- Right half of the cover over a driverless truck's screen and navigation scanner. A mirrored half meets it at the centre plane.
- Datum: the centre plane, the axis of the round neck below, and the top of an inner deck.
- Neck: 254 mm diameter, entering from below.
- Deck flange: outer face 223 mm from the centre plane, with an M5 nut 110 mm behind the axis and 55 mm below the deck top.
- Screen body: 228 mm wide, 160 high, centred 228 mm behind the axis and 6 mm up, leaning forward 7.7°. Its bezel is 254 × 192 mm.
- Scanner: 106 mm square, rising through the roof on the axis. Its window starts 189 mm above the deck and must stay clear.
- In front, a tapped M5 plate behind the seam takes a screw 14 mm from the centre plane, 17 mm above the deck.
- Indoors, in plain view; 200 a year.

At 200 a year a smooth, rounded cover suits vacuum forming, which needs one cheap mould. The sheet is ABS and the wall 3 mm on average. The formed half has three times the area of its open side, so the sheet must start about 9 mm thick; a 3 mm sheet would end near 1 mm.

The seam lies on the centre plane, so the half is an open bowl that lifts off its mould sideways. Its walls draw in 7 mm over the first 140, about 3° of draft, then turn through a broad bevel into a flat side 226 mm out. That side lies on the deck's flange, and one screw holds it there. Seen from the side the corners have 76 mm radii, so the sheet does not thin sharply.

The roof is 156 mm above the deck, 33 below the scanner's window.

Half of each opening is routed from the seam edge: 162 × 115 mm for the screen, hidden by its bezel, 108 × 54 for the scanner, and a half octagon for the neck. The shell can thus close round fitted parts from the side. A second screw hole, by the front seam, ties the halves together.

The part in CadQuery (millimetres):

```python
"""Pod shell, drawn where it sits on the truck: the centre plane is x = 0, the neck's axis y = 480 and the deck's top z = 1500; the front is toward +y."""

import math
import cadquery as cq

CLEAR = {3: 3.4, 4: 4.5, 5: 5.5, 6: 6.6, 8: 9, 10: 11, 12: 13.5, 16: 17.5}  # ISO 273, medium
SEAM_Y = 480
POD_SKIN, POD_W, POD_R, POD_FLAT = 3, 226, 76, 68
POD_CORNERS = [(228, 1330), (678, 1392), (682, 1545), (628, 1656), (272, 1656)]
POD_SIDE = [(0, 0), (140, 7, 170), (212, 28, 40), (220, 60, 4), (POD_W, POD_FLAT - 3, 4)]  # x, and how far the outline is drawn in
POD_SCREW = (370, 1445)
SEAM_SCREW = (14, 1517)
LIDAR_W = 106
SCREEN_BODY = (228, 160, 45)
SCREEN_UP = 178


def corner(before, at, after, radius):
    """The start, middle and end of the arc that rounds a corner."""
    a, b = (before - at).normalized(), (after - at).normalized()
    half = a.getAngle(b) / 2
    return at + a * (radius / math.tan(half)), at + (a + b).normalized() * (radius * (1 / math.sin(half) - 1)), at + b * (radius / math.tan(half))


def outline(points, plane="XY"):
    """A closed wire through points (x, y) or (x, y, corner radius)."""
    spots, n = [cq.Vector(*p[:2]) for p in points], len(points)
    bends = [corner(spots[k - 1], spots[k], spots[(k + 1) % n], p[2]) if len(p) > 2 and p[2] else (spots[k],) for k, p in enumerate(points)]
    wire = cq.Workplane(plane).moveTo(bends[0][0].x, bends[0][0].y)
    for k, bend in enumerate(bends):
        if k:
            wire = wire.lineTo(bend[0].x, bend[0].y)
        if len(bend) == 3:
            wire = wire.threePointArc((bend[1].x, bend[1].y), (bend[2].x, bend[2].y))
    return wire.close()


def symmetric(right):
    """Points of the right half, followed by their mirror images."""
    return [*right, *((-p[0], *p[1:]) for p in reversed(right) if p[0])]


def beside(points, by, closed=False):
    """A track moved to its left; its corner radii follow."""
    spots, n, moved = [cq.Vector(*p[:2]) for p in points], len(points), []
    for k, p in enumerate(points):
        a = (spots[k] - spots[k - 1] if k or closed else spots[1] - spots[0]).normalized()
        b = (spots[(k + 1) % n] - spots[k]).normalized() if closed or k < n - 1 else a
        q = spots[k] + cq.Vector(-a.y - b.y, a.x + b.x) * (by / (1 + a.dot(b)))
        moved.append((q.x, q.y, p[2] - by * math.copysign(1, a.cross(b).z) if len(p) > 2 and p[2] else 0))
    return moved


POD = [(*p, POD_R) for p in POD_CORNERS]
SCREEN_TILT = math.degrees(math.atan2(POD[4][0] - POD[0][0], POD[4][1] - POD[0][1]))
SCREEN_PLACE = cq.Location((0, *POD_CORNERS[0]), (1, 0, 0), 90 - SCREEN_TILT) * cq.Location((0, SCREEN_UP, 0))
POD_SLOPE = math.degrees(math.atan2(POD[1][1] - POD[0][1], POD[1][0] - POD[0][0]))
POD_LEAN, POD_DRAFT = (POD[2][0] - POD[1][0]) / (POD[2][1] - POD[1][1]), POD_SIDE[1][1] / POD_SIDE[1][0]
POD_SEAM = cq.Location(cq.Plane((0, POD[1][0] + POD_LEAN * (SEAM_SCREW[1] - POD[1][1]), SEAM_SCREW[1]), (1, 0, 0), (0, 1, -POD_LEAN)))
SEAM_PLACE = POD_SEAM * cq.Location((0, 0, 0), (0, 1, 0), math.degrees(math.atan(POD_DRAFT))) * cq.Location((SEAM_SCREW[0], 0, 1))
POD_NOTCHES = [  # a place on the rim whose y runs along the wall and whose z points out; half widths and depths
    (SCREEN_PLACE, [(SCREEN_BODY[1] / 2 + 1, 0), (SCREEN_BODY[1] / 2 + 1, SCREEN_BODY[0] / 2 + 1)]),
    (cq.Location((0, SEAM_Y, POD[4][1])), [(LIDAR_W / 2 + 1, 0), (LIDAR_W / 2 + 1, LIDAR_W / 2 + 1)]),
    (cq.Location((0, SEAM_Y, POD[0][1] + (SEAM_Y - POD[0][0]) * math.tan(math.radians(POD_SLOPE))), (1, 0, 0), 180 + POD_SLOPE), [(131, 0), (131, 56), (57, 130)])]


def pod_body(inset):
    """The right half: its flank is swept round the outline of the flat side."""
    wall = beside([(-12, -0.6), *POD_SIDE[1:], (POD_W, POD_FLAT + 2)], inset)
    core = beside(POD, POD_FLAT + 2, closed=True)
    path = outline(core, "YZ")
    start, along = path.val().positionAt(0), path.val().tangentAt(0)
    inward = cq.Vector(0, -along.z, along.y)
    plane = cq.Plane(start - inward * (POD_FLAT + 2), cq.Vector(1, 0, 0), cq.Vector(1, 0, 0).cross(inward))
    flank = outline([(-12, wall[0][1]), *wall[1:], (-12, POD_FLAT + 2)], plane).sweep(path, transition="transformed")
    return flank.union(outline(core, cq.Plane.named("YZ", (-12, 0, 0))).extrude(POD_W - inset + 12))


part = pod_body(0).intersect(cq.Workplane(origin=(0.3, 0, 1000)).box(300, 1000, 1000, centered=False))
part = part.cut(pod_body(POD_SKIN))
for place, notch in POD_NOTCHES:
    points = [(x, y) for y, x in symmetric([(notch[0][0], -5), *notch[1:]])]
    part = part.cut(cq.Workplane(cq.Plane(place)).polyline(points).close().extrude(25, both=True))
for plane in (cq.Plane.named("YZ", (POD_W, *POD_SCREW)), cq.Plane(SEAM_PLACE)):
    part = part.cut(cq.Workplane(plane).circle(CLEAR[5] / 2).extrude(-(POD_SKIN + 2)))

result = part
```
